This part joins a blow-feed screwdriving head to its host's sleeve, with a 12 g6 spigot 3 mm long and four M3 screws on a 14 mm square. From the bit axis and underside, it holds a jaw holder's 10 x 14 mm spigot and above it an 8 mm guide bush with an 11 mm flange; a feed axis leaning 26° crosses the bit axis 29 mm below the underside and carries a barb with a 10 mm shank and 12 mm collar, its top 49 mm from the crossing, and an 8.6 mm wide tube swinging on a 2 mm pin with an M2.5 thread, 31.3 mm along and 6.5 mm outside that axis, with a 2.5 mm spring 3.35 mm beyond. An M4 rod pushes with 50 N, 32 mm out opposite the barb, the hose drags with 30 N, and 400 light parts are needed yearly.

Low mass and many accurate bores point to 6061-T6, milled from plate, tumbled and anodised. At 400 a year a casting would still need all these bores machined.

The block is 22 x 20 mm, with a wing along the feed axis. The spigot's seat is 10 H7 and 15 deep, the bush's 8 H7, and the sleeve's pilot 12 H7 and 5 deep, so the bush's flange fits under the host's spigot. The barb's 10 H7 socket opens into a 9.2 mm wide pocket, which gives the tube 0.3 mm on each side.

M4 holes from the front take lock screws for holder and barb. The hinge pin enters from a flat at the back, through 4.2 mm of M2.5 thread, and ends in a reamed blind hole.

The arm is 10 x 5.5 mm with a gusset. The rod's 50 N, 15 mm from the gusset, gives 50 × 15 / 50.4 = 15 MPa. Its 4.5 x 10 mm slot allows for misalignment.

The model, in CadQuery:

```python
"""Body."""

import cadquery as cq
from math import cos, radians, sin, sqrt

FEED_ANGLE = 26
JUNCTION_Z = -29                # where the feed axis meets the bit axis
LEAD_IN = 0.3
BODY_W, BODY_T, BODY_H = 22, 20, 30.5
BODY_CHAMFER = 1
GROOVE_W, GROOVE_DEPTH = 0.5, 0.4
WING_LOW, WING_HIGH, WING_OUT = 28.8, 49, 12
WING_BEVEL, WING_BLEND_R, WING_DROP = 5, 4, 7
ARM_W, ARM_T, ARM_Z, ARM_REACH = 10, 5.5, 0.6, 39.5
ARM_BLEND_R, ARM_ROOT_R = 5, 2
GUSSET_T, GUSSET_H = 6, 21.5
SLOT_W, SLOT_L, SLOT_X = 4.5, 10, -32           # ISO 273 clearance for the M4 rod end of the cylinder that strokes the sleeve
LOCK_D = 4
LOCK_Z, LOCK_ALONG = 3.2, 36.7
SEAT_D, SEAT_DEPTH = 10, 15                     # H7, for the holder's spigot
BUSH_SEAT_D = 8                                 # H7
SOCKET_D, SOCKET_RUNOUT = 10, 0.5               # H7, for the barb
POCKET_IN, POCKET_W, POCKET_R = 7, 9.2, 2.5     # room for the swing tube's head
ROOF = 33.8                                     # of that pocket
PILOT_D, PILOT_DEPTH = 12, 5                    # H7; the bush's flange lies on its floor
MOUNT_SQUARE, MOUNT_D, MOUNT_PITCH = 14, 3, 0.5     # M3
MOUNT_TAP_DEPTH, MOUNT_DRILL_DEPTH = 6, 7.5
PIN_OUT, PIN_ALONG = 6.5, 31.3
PIN_D = 2
PIN_L = 16.6
PIN_HOLE_SPARE = 0.7
PIN_THREAD = 2.5
PIN_SINK_D = 2.8
PIN_FLAT_W, PIN_FLAT_DEPTH = 5, 1.2
RETURN_FITTED = 8.5
RETURN_ARM = 3.35
RETURN_HOLE_D = 2.7
COLLAR_D, COLLAR_T, COLLAR_PLAY = 12, 1.5, 0.4  # sunk in the wing
FEED_SIN, FEED_COS = sin(radians(FEED_ANGLE)), cos(radians(FEED_ANGLE))
SHOULDER_Z = JUNCTION_Z + (WING_HIGH - BODY_W / 2 * FEED_SIN) / FEED_COS
PIN_FLAT_Y = BODY_T / 2 - PIN_FLAT_DEPTH
PIN_THREAD_L = PIN_FLAT_Y - POCKET_W / 2
PIN_HOLE_DEPTH = PIN_L + PIN_HOLE_SPARE
RETURN_HOLE_DEPTH = PIN_ALONG + RETURN_FITTED - ROOF
BARB_SHANK_L = WING_HIGH - ROOF


def on_feed(out, along):
    """x and z of a place that is given on the feed axis."""
    return out * FEED_COS + along * FEED_SIN, JUNCTION_Z - out * FEED_SIN + along * FEED_COS


def cross_x(along, z=0):
    """Where a face square to the feed axis reaches the height z."""
    return (along - (z - JUNCTION_Z) * FEED_COS) / FEED_SIN


def flank_x(out, z):
    """Where a face that runs with the feed axis reaches the height z."""
    return (out + (z - JUNCTION_Z) * FEED_SIN) / FEED_COS


def feed_plane(along, out=0, facing=1):
    """Workplane square to the feed axis; facing -1 looks back down the axis."""
    x, z = on_feed(out, along)
    return cq.Workplane(cq.Plane(origin=(x, 0, z), xDir=(FEED_COS, 0, -FEED_SIN),
                                 normal=(facing * FEED_SIN, 0, facing * FEED_COS)))


def make_block():
    return (
        cq.Workplane("XZ")
        .polyline([(-BODY_W / 2, 0), (cross_x(WING_LOW), 0), (cross_x(WING_LOW, -WING_DROP), -WING_DROP), (flank_x(WING_OUT, -WING_DROP), -WING_DROP),
                   on_feed(WING_OUT, WING_HIGH), (BODY_W / 2, SHOULDER_Z), (BODY_W / 2, BODY_H), (-BODY_W / 2, BODY_H)])
        .close()
        .extrude(BODY_T / 2, both=True)
        .edges(cq.selectors.NearestToPointSelector((cross_x(WING_LOW), 0, 0)))
        .fillet(WING_BLEND_R)
    )


def make_arm():
    """Arm with its round end and slot."""
    root, gusset = -BODY_W / 2, -BODY_W / 2 - GUSSET_T
    run = sqrt(ARM_ROOT_R ** 2 - (ARM_ROOT_R - ARM_Z) ** 2)
    arm = (
        cq.Workplane("XZ")
        .moveTo(root, 0)
        .lineTo(root, GUSSET_H)
        .lineTo(gusset, GUSSET_H - GUSSET_T)
        .lineTo(gusset, ARM_Z + ARM_T)
        .lineTo(-ARM_REACH, ARM_Z + ARM_T)
        .lineTo(-ARM_REACH, ARM_Z)
        .lineTo(root - run, ARM_Z)
        .tangentArcPoint((root, 0), relative=False)
        .close()
        .extrude(ARM_W / 2, both=True)
        .edges(cq.selectors.NearestToPointSelector((gusset, 0, ARM_Z + ARM_T)))
        .fillet(ARM_BLEND_R)
    )
    end_waste = (
        cq.Workplane("XY", origin=(-ARM_REACH, 0, ARM_Z))
        .box(ARM_W / 2, ARM_W, ARM_T, centered=(False, True, False))
        .cut(cq.Workplane("XY", origin=(ARM_W / 2 - ARM_REACH, 0, ARM_Z)).circle(ARM_W / 2).extrude(ARM_T))
    )
    slot = cq.Workplane("XY", origin=(SLOT_X, 0, ARM_Z)).slot2D(SLOT_L, SLOT_W).extrude(ARM_T)
    slot_mouth = cq.selectors.BoxSelector(
        (SLOT_X - SLOT_L / 2 - LEAD_IN, -SLOT_W / 2 - LEAD_IN, ARM_Z - LEAD_IN),
        (SLOT_X + SLOT_L / 2 + LEAD_IN, SLOT_W / 2 + LEAD_IN, ARM_Z + LEAD_IN),
        boundingbox=True,
    )
    return arm.cut(end_waste).cut(slot).edges(slot_mouth).chamfer(LEAD_IN)


def boss_surround(sunk, height):
    """What to clear around the top boss; front, back and corners sunk by so much."""
    boss = (
        cq.Workplane("XY", origin=(0, 0, SHOULDER_Z))
        .rect(BODY_W, BODY_T - 2 * sunk)
        .extrude(height)
        .edges("|Z")
        .chamfer(BODY_CHAMFER + sunk * (sqrt(2) - 1))
    )
    return cq.Workplane("XY", origin=(0, 0, SHOULDER_Z)).rect(BODY_W, BODY_T).extrude(height).cut(boss)


# Chamfered upright edges, and the groove that sets off the top boss
body = (
    make_block()
    .copyWorkplane(cq.Workplane("XY"))
    .pushPoints([(-BODY_W / 2, BODY_T / 2), (-BODY_W / 2, -BODY_T / 2)])
    .polygon(4, 2 * BODY_CHAMFER)
    .cutBlind(SHOULDER_Z)
    .cut(boss_surround(0, BODY_H - SHOULDER_Z))
    .cut(boss_surround(GROOVE_DEPTH, GROOVE_W))
)

# Bevels along the wing's end
body = (
    body.copyWorkplane(feed_plane(WING_LOW))
    .pushPoints([(WING_OUT, BODY_T / 2), (WING_OUT, -BODY_T / 2)])
    .polygon(4, 2 * WING_BEVEL)
    .cutBlind(WING_HIGH - WING_LOW)
)

body = body.union(make_arm())

# Bit axis: the seats of the holder's spigot, of the host's sleeve and of the guide bush
body = (
    body.copyWorkplane(cq.Workplane("YX"))
    .pushPoints([(0, 0)])
    .cskHole(SEAT_D, SEAT_D + 2 * LEAD_IN, 90, SEAT_DEPTH)
    .copyWorkplane(cq.Workplane("XY", origin=(0, 0, BODY_H)))
    .pushPoints([(0, 0)])
    .cskHole(PILOT_D, PILOT_D + 2 * LEAD_IN, 90, PILOT_DEPTH)
    .copyWorkplane(cq.Workplane("XY", origin=(0, 0, BODY_H - PILOT_DEPTH)))
    .pushPoints([(0, 0)])
    .cskHole(BUSH_SEAT_D, BUSH_SEAT_D + 2 * LEAD_IN, 90, BODY_H - SEAT_DEPTH)
)

# Four M3 holes for the sleeve's flange
body = (
    body.copyWorkplane(cq.Workplane("XY", origin=(0, 0, BODY_H)))
    .rarray(MOUNT_SQUARE, MOUNT_SQUARE, 2, 2)
    .cskHole(MOUNT_D, MOUNT_D + 2 * LEAD_IN, 90, MOUNT_TAP_DEPTH)
    .rarray(MOUNT_SQUARE, MOUNT_SQUARE, 2, 2)
    .hole(MOUNT_D - MOUNT_PITCH, MOUNT_DRILL_DEPTH)
)

# Feed axis: the barb's socket, and under it the pocket of the swing tube
pocket = (
    feed_plane(ROOF, WING_OUT - POCKET_IN)
    .rect(2 * WING_OUT, POCKET_W)
    .extrude(-ROOF)
    .edges(cq.selectors.ParallelDirSelector(cq.Vector(FEED_SIN, 0, FEED_COS)))
    .fillet(POCKET_R)
)
body = (
    body.copyWorkplane(feed_plane(WING_HIGH))
    .circle((COLLAR_D + COLLAR_PLAY) / 2)
    .cutBlind(-COLLAR_T)
    .copyWorkplane(feed_plane(WING_HIGH - COLLAR_T))
    .pushPoints([(0, 0)])
    .cskHole(SOCKET_D, SOCKET_D + 2 * LEAD_IN, 90, BARB_SHANK_L - COLLAR_T + SOCKET_RUNOUT)
    .cut(pocket)
)

# The return spring's hole in that pocket's roof
body = (
    body.copyWorkplane(feed_plane(ROOF, PIN_OUT + RETURN_ARM, facing=-1))
    .pushPoints([(0, 0)])
    .cskHole(RETURN_HOLE_D, RETURN_HOLE_D + 2 * LEAD_IN, 90, RETURN_HOLE_DEPTH)
)

# M4 holes of the two lock screws
body = (
    body.copyWorkplane(cq.Workplane("XZ", origin=(0, -BODY_T / 2, 0)))
    .pushPoints([(0, LOCK_Z), on_feed(0, LOCK_ALONG)])
    .cskHole(LOCK_D, LOCK_D + 2 * LEAD_IN, 90, BODY_T / 2)
)

# The hinge screw's flat and hole: tapped in the back wall, reamed and blind in the front wall
pin_x, pin_z = on_feed(PIN_OUT, PIN_ALONG)
body = (
    body.copyWorkplane(cq.Workplane("XZ", origin=(0, BODY_T / 2, 0)))
    .pushPoints([on_feed(PIN_OUT, WING_LOW)])
    .slot2D(2 * (PIN_ALONG - WING_LOW) + PIN_FLAT_W, PIN_FLAT_W, 90 - FEED_ANGLE)
    .cutBlind(PIN_FLAT_DEPTH)
    .copyWorkplane(cq.Workplane("ZX", origin=(pin_x, PIN_FLAT_Y, pin_z)))
    .pushPoints([(0, 0)])
    .cskHole(PIN_THREAD, PIN_SINK_D, 90, PIN_THREAD_L)
    .pushPoints([(0, 0)])
    .hole(PIN_D, PIN_HOLE_DEPTH)
)

result = body
```
